- Front member of a server that slides into a rack. It carries a pull handle, two docking levers and two latches, all working in one plane.
- Datum: the server's front face and lower edge. The face is 430 mm high, and the working plane lies 38 mm from the server's left side, seen from the front.
- Fixing: M4 threads in that plane at heights of 125.4, 185.1, 244.9 and 304.6 mm.
- Levers are 9.8 mm thick and need 0.8 mm more for a wave washer. Latches and handle are 10 mm thick.
- Pins: 6 x 50 mm, grooved, and removable for repair. Lever pins are 26 mm out and 14 mm from each end; latch pins 13 mm out and 97 mm from each end; handle pins 16 mm out, at heights of 150 and 280 mm.
- Lever claws project past both ends, and swing back to 23 mm behind their pins.
- Loads: 550 N on the handle, about 135 N at each claw.
- Number: 2,000 a year.

One constant section can serve the whole height, so the bezel is a 6063-T6 profile sawn to 430 mm. It is 76 mm wide and 33 mm deep, with 3 mm walls.

A central slot, open to the front and at both ends, holds all the moving pieces. It is milled to 10.6 mm, which suits the levers with their washers. Its floor is 3 mm thick. That puts its face 23 mm behind the lever pins, where it stops the claws. The floor also takes the four M4 screws, whose heads lie inside the slot.

The hollows on either side open to the rear, so the profile has no closed chambers.

Each pin enters from one side and crosses both slot walls, which support it close to the load. The handle's 550 N bears on two pins in two 3 mm walls each: 550/(4 x 6 x 3) = 8 MPa. Opposite each pin a 4.5 mm hole admits a punch to drive it out.

The model, in CadQuery:

```python
"""Bezel."""

import cadquery as cq

H = 430
MID = 38  # half the width; the working plane is y = 0
LUG_W = 12
LUG_Y = [LUG_W / 2 + i * (H - LUG_W) / 7 for i in range(8)]
BEZEL_D, BEZEL_WALL, BEZEL_SLOT = 33, 3, 10.6  # the slot is milled to size
BEZEL_SCREWS = LUG_Y[2:6]
PIN_D = 6
PIN_L = 50
PUNCH_D = 4.5
PIVOT = (-26, 14)
LATCH_PIVOT = (-13, 97)
HANDLE_PIN = (-16, 65)
PINS = [(x, y) for x, d in (PIVOT, LATCH_PIVOT, (HANDLE_PIN[0], H / 2 - HANDLE_PIN[1])) for y in (H - d, d)]

w, s = BEZEL_WALL, BEZEL_SLOT / 2
half = [
    (-w, s),
    (-BEZEL_D, s),
    (-BEZEL_D, MID),
    (0, MID),
    (0, MID - w),
    (w - BEZEL_D, MID - w),
    (w - BEZEL_D, s + w),
    (0, s + w),
]
section = half + [(x, -y) for x, y in reversed(half)]

bezel = (
    cq.Workplane("XY")
    .polyline(section)
    .close()
    .extrude(H)
    .edges("|Z")
    .filter(lambda e: abs(e.Center().y) > s + 1)
    .fillet(0.5)
)

pins = cq.Workplane("XZ", origin=(0, -MID, 0)).pushPoints(PINS).circle(PIN_D / 2).extrude(-PIN_L)
# for a punch that drives the pins out
punch = cq.Workplane("XZ", origin=(0, MID, 0)).pushPoints(PINS).circle(PUNCH_D / 2).extrude(BEZEL_WALL)
screws = cq.Workplane("YZ").pushPoints([(0, y) for y in BEZEL_SCREWS]).circle(2.25).extrude(-BEZEL_WALL)

result = bezel.cut(pins).cut(punch).cut(screws)
```
